- Body of a motor-driven linear module; 1,500 a year. Datum: base z 0, centre line y 0, mid-length x 0.
- A 240 mm carriage moves 210 mm each way; buffers take 10 mm at each end. Its blocks fill y ±27 to ±61, its wings reach ±63.5.
- Two size 15 rails, 660 mm long, y ±44, seats at z 11, M4 screws at 60 mm pitch. The near rail is the datum and may not shift sideways; the far one is aligned by the carriage.
- A 70 mm belt returns at z 5.9 to 8.6.
- End units: M5 at y ±57.5, z 8 and 58; 4 mm pins at y ±45, z 7.
- Cover strips hook on at y ±53, around z 58.
- Base clamps: width 145, grooves z 7.5 to 12.5, 4 deep. Sensor duct: z 60 to 63, 4.5 deep.
- Grease nozzle, 10 mm: x 0, z 43, both sides.
- Loads: 43.5 kN down, 21.7 kN up, 12.6 kN sideways.

Nearly everything here runs the full length, so an extrusion in 6063-T6 gives grooves, beads and belt channel without milling. The length is 240 + 420 + 20 = 680 mm.

The belt can't pass between the blocks, which are 54 mm apart, so it gets a closed channel of 74 x 5 mm in a 13 mm floor. The channel ends 5 mm short of the rail threads. Walls of 8 mm leave the carriage's wings 1 mm of room.

Both rail beds are milled 2 mm deep, in one set-up with the ends. The near bed is 0.1 mm wider than its rail, so the rail can be laid in. A groove rolled 2 mm beside it then closes the outer wall on the rail, so this rail can't shift either way. The far bed is 0.6 mm wider, so that rail can follow the carriage.

Beads along the top edges carry the strips. The M5 end threads are 16 mm deep.

The part in CadQuery (millimetres):

```python
"""Frame."""

import cadquery as cq


def both(*offsets):
    return sorted(side * offset for offset in offsets for side in (-1, 1))


def grid(xs, ys):
    return [(x, y) for x in xs for y in ys]


PITCH = {4: 0.7, 5: 0.8, 6: 1, 8: 1.25}
RUN_OUT = 2.5  # pitches of core hole under a blind thread
CORNER = 0.5  # of extruded sections
FRAME_L, WIDTH, HEIGHT = 680, 145, 65
SIDE_GROOVES = [(7.5, 12.5, 4), (60, 63, 4.5)]  # from, to, depth: for base clamps and for the sensor duct
HOOK_W, HOOK_H = 2.5, 2  # the duct hooks down behind the upper groove's lip
WALL, DECK_Z, SEAT_Z = 8, 13, 11
CHANNEL_W, CHANNEL_H, CHANNEL_R, CHANNEL_Z = 74, 5, 2, 7  # the belt returns through the floor
AXIS_Z = 33
PORT_Y, PORT_DZ, PORT_THREAD = 57.5, 25, 16  # M5 ports above and below the pulley axes
NOSE_Y, NOSE_Z = 53, AXIS_Z + PORT_DZ
BEAD = [(0, 5.5), (2, 5.5), (3, 4.5), (5, 4.5)]  # half of the bead that holds a guide strip
PIN_D = 4
PIN_SEAT = 7
PIN_Y = 45
PIN_Z = 7
LUBE_Z, ACCESS_D = 43, 10
RAIL_Y = 44
RAIL_L = 660
RAIL_W = 15
RAIL_HOLES = [60 * i for i in range(-5, 6)]
BED_PLAY, BED_FLOAT = 0.1, 0.6  # the near rail is the datum, against its bed's inner wall; the carriage aligns the far one
RAIL_BEDS = [(-RAIL_Y - BED_PLAY / 2, RAIL_W + BED_PLAY), (RAIL_Y, RAIL_W + BED_FLOAT)]  # middle, width
SWAGE_W, SWAGE_H, SWAGE_LIP = 0.6, 1.2, 2  # a rolled groove closes the datum bed's outer wall on its rail, against side force


def mirrored(half):
    """A closed outline from its right half."""
    return half + [(-u, v) for u, v in reversed(half)]


def tapped(d, depth):
    """A blind thread with its core hole and the drill's point, down from the origin."""
    core = d - PITCH[d]
    core_depth = depth + RUN_OUT * PITCH[d]
    return (
        cq.Workplane("XZ")
        .polyline([(0, 0), (d / 2, 0), (d / 2, -depth), (core / 2, -depth),
                   (core / 2, -core_depth), (0, -core_depth - 0.3 * core)])
        .close()
        .revolve(360, (0, 0, 0), (0, 1, 0))
        .val()
    )


def extrusion():
    """The extruded profile, with its rail beds and belt channel."""
    side, inner = WIDTH / 2, WIDTH / 2 - WALL
    upper = [(NOSE_Y + u, NOSE_Z + v) for u, v in reversed(BEAD)]
    lower = [(NOSE_Y + u, NOSE_Z - v) for u, v in BEAD[:-1]]
    (clamp_low, clamp_high, clamp_depth), (low, high, depth) = SIDE_GROOVES
    clamp_groove = [(side, clamp_low), (side - clamp_depth, clamp_low),
                    (side - clamp_depth, clamp_high), (side, clamp_high)]
    duct_groove = [(side, low), (side - depth + HOOK_W, low), (side - depth + HOOK_W, low - HOOK_H),
                   (side - depth, low - HOOK_H), (side - depth, high), (side, high)]
    outline = mirrored([(side, 0), *clamp_groove, *duct_groove, (side, HEIGHT),
                        (upper[0][0], HEIGHT), *upper, *lower,
                        (inner, lower[-1][1]), (inner, DECK_Z)])

    def rounded(edge):
        """All corners but the inner ones of the top faces."""
        middle = edge.Center()
        return middle.z < HEIGHT - 0.01 or abs(middle.y) > side - 0.01

    body = (
        cq.Workplane("YZ", origin=(-FRAME_L / 2, 0, 0))
        .polyline(outline)
        .close()
        .extrude(FRAME_L)
        .edges("|X")
        .filter(rounded)
        .fillet(CORNER)
    )
    for y, width in RAIL_BEDS:
        body = body.cut(
            cq.Workplane(origin=(0, y, DECK_Z)).box(FRAME_L, width, 2 * (DECK_Z - SEAT_Z))
        )
    channel = (
        cq.Workplane(origin=(0, 0, CHANNEL_Z))
        .box(FRAME_L, CHANNEL_W, CHANNEL_H)
        .edges("|X")
        .fillet(CHANNEL_R)
    )
    return body.cut(channel)


swaged = True

frame = extrusion()
frame = frame.cut(
    cq.Workplane(origin=(0, 0, SEAT_Z))
    .pushPoints(grid(RAIL_HOLES, both(RAIL_Y)))
    .circle(4 / 2)
    .extrude(-SEAT_Z)  # rail bed 15
)

port = tapped(5, PORT_THREAD)
for out in (-1, 1):
    end = cq.Plane(origin=(out * FRAME_L / 2, 0, 0), xDir=(0, out, 0), normal=(out, 0, 0))
    ports = (
        cq.Workplane(end)
        .pushPoints(grid(both(PORT_Y), [AXIS_Z - PORT_DZ, AXIS_Z + PORT_DZ]))
        .eachpoint(lambda loc: port.moved(loc), useLocalCoordinates=True)
    )
    pins = (
        cq.Workplane(end)
        .pushPoints(grid(both(PIN_Y), [PIN_Z]))
        .circle(PIN_D / 2)
        .extrude(-PIN_SEAT)
    )
    frame = frame.cut(ports).cut(pins)

frame = frame.cut(
    cq.Workplane("XZ", origin=(0, WIDTH / 2, LUBE_Z)).circle(ACCESS_D / 2).extrude(WIDTH)
)

if swaged:
    flank = -RAIL_Y - RAIL_W / 2
    lip = cq.Workplane(origin=(0, flank - BED_PLAY, SEAT_Z)).box(
        RAIL_L, BED_PLAY, DECK_Z - SEAT_Z, centered=(True, False, False)
    )
    groove = (
        cq.Workplane("YZ", origin=(-RAIL_L / 2, flank - SWAGE_LIP, DECK_Z))
        .polyline([(-SWAGE_W / 2, 0), (0, -SWAGE_H), (SWAGE_W / 2, 0)])
        .close()
        .extrude(RAIL_L)
    )
    frame = frame.union(lip).cut(groove)

result = frame
```
